When a release coil of a breaker is energised, this plunger shoots forward and its pin trips a latch. Positions count forward from the rear face of the coil's brass guide tube, which ends in a 20 mm collar.

- Guide: the tube's bore, 16 mm.
- Stroke: 10 mm. The tube's collar is the forward stop.
- Pole piece: a hollow cone of 40° included angle, whose mouth is 15 mm wide and lies at 37 mm.
- Push at least 16 N from the rest position, even at 65% of 220 V.
- Fall back when the current stops. Only a light spring pushes it.
- It carries a 5 mm steel push pin on its axis, pointing forward.
- Behind the collar there is 18 mm of room.
- Dry gas, 10,000 operations.
- Three per breaker, 3,600 a year.

The hard moment is the start, when the gap is widest. Flat faces would begin 10.4 mm apart. With a 40° cone on the armature's nose, matching the pole piece, the gap measured across is 10.4 x sin 20° = 3.6 mm, and the pull at the start is much stronger.

At the other end of the stroke the danger is sticking. A head, 20 mm across and 2 mm thick, lands on the brass collar while the cones are still 0.4 mm apart along the axis. Steel never closes on steel, so the light spring can push the armature back.

The body is 15.9 mm, which runs in the 16 mm tube with 0.1 mm of play. At rest the head reaches 12 mm behind the collar, inside the 18 mm allowed.

A hole of 4.98 mm, 15 mm deep, holds the push pin by a press fit. Low-carbon free-cutting steel is magnetically soft and turns quickly from bar, which suits a round piece at 3,600 a year. It is zinc plated.

The model, in FreeCAD:

```python
"""Armature. Its head lands on the brass collar of the guide tube just before the cones meet, so that it can't stick.

It is drawn at rest. z counts forward from the centre of the push pin's round tip, so the guide tube's rear face lies at z = -64.
"""

import math
import FreeCAD as App
import Part
from FreeCAD import Vector

BELOW = Vector(0, 0, -1)
PRESS = 0.04
COIL_STROKE = 10
COIL_TIP = 2.5
YOKE_FRONT = -7
YOKE_LONG = 56
YOKE_BACK = YOKE_FRONT - YOKE_LONG
CORE_D, CORE_HEAD, CORE_CONE, CONE_ANGLE, POLE_FACE, AIR_GAP, PIN_SEAT = 16, (20, 2), 15, 40, -27, 0.4, 14
CONE_SLOPE, ARMATURE_FACE = math.tan(math.radians(CONE_ANGLE / 2)), POLE_FACE - AIR_GAP - COIL_STROKE
ARMATURE_NOSE = ARMATURE_FACE + 11
TUBE_END = YOKE_BACK - 1
PIN_HOLE = 2 * COIL_TIP - PRESS / 2

body, head, tail = CORE_D / 2 - 0.05, CORE_HEAD[0] / 2, TUBE_END - COIL_STROKE
end = tail - CORE_HEAD[1]
shoulder = ARMATURE_FACE + (CORE_CONE / 2 - body) / CONE_SLOPE
nose = CORE_CONE / 2 - (ARMATURE_NOSE - ARMATURE_FACE) * CONE_SLOPE

part = Part.makeCone(head - 0.4, head, 0.4, Vector(0, 0, end))
part = part.multiFuse([
    Part.makeCylinder(head, tail - end - 0.4, Vector(0, 0, end + 0.4)),
    Part.makeCylinder(body, shoulder - tail, Vector(0, 0, tail)),
    Part.makeCone(body, nose, ARMATURE_NOSE - shoulder, Vector(0, 0, shoulder)),
])
part = part.cut(Part.makeCylinder(PIN_HOLE / 2, PIN_SEAT + 1, Vector(0, 0, ARMATURE_NOSE), BELOW))

result = part.removeSplitter()
Part.show(result)
```
